Needed: the part that joins a bought tyre to the hub of a small tracked robot. Operators take the wheels off by hand before stairs.

Axial positions count outward from the hub's seat face, which is 70 mm across.
- Hub: a 42 mm register, 4 mm long, then a thread M42 × 1.5 from 8 to 21 mm.
- Drive: three 6 mm pins on a 56 mm circle, standing out 4.5 mm.
- Hand nut: 64 mm across its flange and 26 mm long; its thread starts at its inner face.
- Tyre: bore 141 mm, from -1 to 71 mm, with a recess 147 mm across in the outermost 2 mm.
- Load: 480 N on one wheel; 40 Nm peak torque.
- Environment: outdoors, wet and muddy.
- Quantity: 160 a year. Low mass matters.

The wheel has to centre on a short register, take its torque from three pins and weigh little. Everything but the holes is round, so I turn it from 6061 and anodise it.

The disc sits at the inner end. The nut then lies inside the rim, and does not add to the robot's width. Within 74 mm the disc is 5 mm thick, where the nut clamps it and the pins bear. At 40 Nm each pin carries 40 / (3 × 0.028) = 476 N, or about 18 MPa on 6 × 4.5 mm. Further out 3 mm is enough, with nine 24 mm holes to save weight.

The bore is 42.1 mm and the pin holes are 6.3 mm, so that the register centres the wheel and the pins only drive it.

The barrel under the tyre is 1.5 mm thick. A 147 mm lip at its outer end fills the tyre's recess and stops the tyre from creeping outward; glue holds it the other way.

CAD program (CadQuery, mm):

```python
"""Rim."""

import cadquery as cq

TYRE_W = 72
TYRE_BORE = 141
RIM_DISC = 5
SPIGOT_D = 42
DRIVE_PIN_PCD = 56

spigot_r = (SPIGOT_D + 0.1) / 2
outer_r = TYRE_BORE / 2
inner_r = (TYRE_BORE - 3) / 2


def holes(count, pcd, d, start=0):
    """Round holes through the disc on a bolt circle."""
    return cq.Workplane("XY").polarArray(pcd / 2, start, 360, count).circle(d / 2).extrude(RIM_DISC)


rim = (
    cq.Workplane("XZ")
    .polyline([
        (spigot_r + 0.5, 0),
        (37 - 0.5, 0),
        (37, 0.5),
        (37, 2),
        (outer_r - 1, 2),
        (outer_r, 2 + 1),
        (outer_r, TYRE_W - 3),
        (73.5, TYRE_W - 3),
        (73.5, TYRE_W - 1 - 0.5),
        (73.5 - 0.5, TYRE_W - 1),
        (inner_r + 0.5, TYRE_W - 1),
        (inner_r, TYRE_W - 1 - 0.5),
        (inner_r, RIM_DISC),
        (spigot_r, RIM_DISC),
        (spigot_r, 0.5),
    ])
    .close()
    .revolve(360, (0, 0), (0, 1))
    .cut(holes(3, DRIVE_PIN_PCD, 6.3, start=60))
    .cut(holes(9, 102, 24))
)

result = rim
```
